- Job: one of eight posts that hold a robot's bottom plate below the shelves that carry its casters.
- Datum: the top face of the bottom plate, on the post's axis.
- Below: the plate, 3 mm steel, with a 5.5 mm hole.
- Above: the shelf, 4 mm steel, with its underside at 38 mm and a 6.6 mm hole. On it stands another post with an M6 thread, 14 mm deep, that opens downward.
- Service: with the bottom plate off, the shelf must come out downward while the upper post stays in place.
- Room: a caster swings past, so stay within a 20 mm circle.
- Load: if the robot grounds, its 23 kg may rest on two posts, about 115 N each.
- Dry indoor use. 16,000 a year.

The shelf has to drop out downward while the post above stays, so the joint must open from below. I give the post an M6 stud on top. It passes the 4 mm shelf and enters the upper post by 10 mm. The shelf comes free once its posts are unscrewed.

The body is 38 mm long, to set the shelf's height, and is hexagonal, 12 mm across flats, so a spanner turns it without any milled flats. Its corners reach 13.9 mm, inside the 20 mm circle. The lower end has an M5 thread 14 mm deep for a screw through the plate.

It is aluminium 6061-T6 hexagon bar, sawn, with the stud turned. If the robot grounds, the body is pressed against the shelf: 115 N on the 105 mm² beside the lower thread is about 1 MPa, so strength is no issue. The stud is 14 mm long and threaded over its outer 12 mm; the plain part stays inside the shelf. A 0.6 mm chamfer helps it start.

CAD program (OpenSCAD, mm):

```openscad
// Lower post. Its stud holds the shelf, which so comes out from below with its board and casters.

$fn = 96;

PLATE_Z = 25;
PLATE_T = 3;
FLOOR = PLATE_Z + PLATE_T;
SHELF_Z = 66;
POST_FLATS = 12;
POST_THREAD = 14;
POST_STUD = 14;
TAP_DRILL = [[3, 2.5], [4, 3.3], [5, 4.2], [6, 5]];
LOWER_POST_L = SHELF_Z - FLOOR;
STUD_CHAMFER = 0.6;
eps = 0.01;

// Blind thread, up from z = 0.
module tapped_hole(thread, depth) {
    translate([0, 0, -eps]) {
        cylinder(d = lookup(thread, TAP_DRILL), h = depth + 3 + eps);
        cylinder(d = thread, h = depth + eps);
    }
}

// Round bar from z = 0 with a chamfered top.
module stud(d, h, c) {
    rotate_extrude()
        polygon([[0, 0], [d / 2, 0], [d / 2, h - c], [d / 2 - c, h], [0, h]]);
}

difference() {
    union() {
        cylinder(r = POST_FLATS / 2 / cos(30), h = LOWER_POST_L, $fn = 6);
        stud(6, LOWER_POST_L + POST_STUD, STUD_CHAMFER);  // M6
    }
    tapped_hole(5, POST_THREAD);
}
```
